- Holds a hose conduit out beside a robot's elbow, so that it can loop freely as the elbow bends.
- Datum: centre of a milled pad on the elbow's side, about 70 × 70 mm; x forward, y up.
- Pad threads: M6 at (±20, ±20), 13 mm deep.
- The conduit clamp stands at (152, 72) on the outer face, with M5 screws at (152, 28) and (152, 116). The conduit's centre is 44 mm above that face.
- Worst load: 100 N at the clamp in any direction, as the loop is thrown about.
- Weld spatter, dust, 5 to 40 °C.
- One per robot, 400 robots a year.

The clamp is 168 mm from the middle of the pad, so this plate works as a bent arm in one plane. Laser cutting gives that shape from flat S235 with no weld.

A foot 66 mm wide covers the pad and has four 6.6 mm holes for M6 screws. From there the arm climbs forward to a head that reaches x = 174 and stands 114 mm high at its front edge, enough for both clamp screws. The inner corner, where foot meets arm, has a 15 mm radius because the stress gathers there.

The narrowest place is just above that corner, about 54 mm wide and 110 mm from the clamp. With 100 N square to the plate it carries 11 N m. At 6 mm thickness that is 11,000 / (54 · 36 / 6) = 34 MPa. The same 6 mm holds the clamp's M5 threads, so no nuts are needed.

CAD program (FreeCAD, mm):

```python
"""Elbow clamp plate."""

import math
import FreeCAD as App
import Part
from FreeCAD import Vector


def grid(dx, dy, x=0, y=0):
    return tuple(dict.fromkeys((x + a * dx / 2, y + b * dy / 2) for a in (-1, 1) for b in (-1, 1)))


NEAR_PAD_HOLES = grid(40, 40)
CLAMP_M = 5
CLAMP_HOLES = grid(0, 88)


def rounded(corners):
    """Corners (x, y, radius) as (start, middle, end) of each arc."""
    out = []
    for before, corner, after in zip(corners[-1:] + corners[:-1], corners, corners[1:] + corners[:1]):
        p, radius = Vector(corner[0], corner[1], 0), corner[2]
        a = (Vector(before[0], before[1], 0) - p).normalize()
        b = (Vector(after[0], after[1], 0) - p).normalize()
        half = math.acos(a.dot(b)) / 2
        middle = (a + b).normalize()
        out.append((p + a * (radius / math.tan(half)),
                    p + middle * (radius / math.sin(half) - radius),
                    p + b * (radius / math.tan(half))))
    return out


def outline(corners):
    """A face of lines and corner arcs."""
    arcs = rounded(corners)
    edges = []
    for arc, following in zip(arcs, arcs[1:] + arcs[:1]):
        edges.append(Part.Arc(*arc).toShape())
        edges.append(Part.makeLine(arc[-1], following[0]))
    return Part.Face(Part.Wire(edges))


def shifted(points, dx, dy):
    return tuple((x + dx, y + dy) for x, y in points)


ELBOW_CLAMP = (152, 72)

t = 6
corners = ((-33, -33, 6), (33, -33, 6), (48, 44, 15), (174, 14, 6), (174, 128, 6), (110, 128, 10), (-33, 56, 10))
holes = ((6.6, NEAR_PAD_HOLES),)
threads = ((CLAMP_M, shifted(CLAMP_HOLES, *ELBOW_CLAMP)),)

plate = outline(corners).extrude(Vector(0, 0, t))
for d, points in holes + threads:
    for x, y in points:
        plate = plate.cut(Part.makeCylinder(d / 2, t, Vector(x, y, 0)))

result = plate
Part.show(result)
```
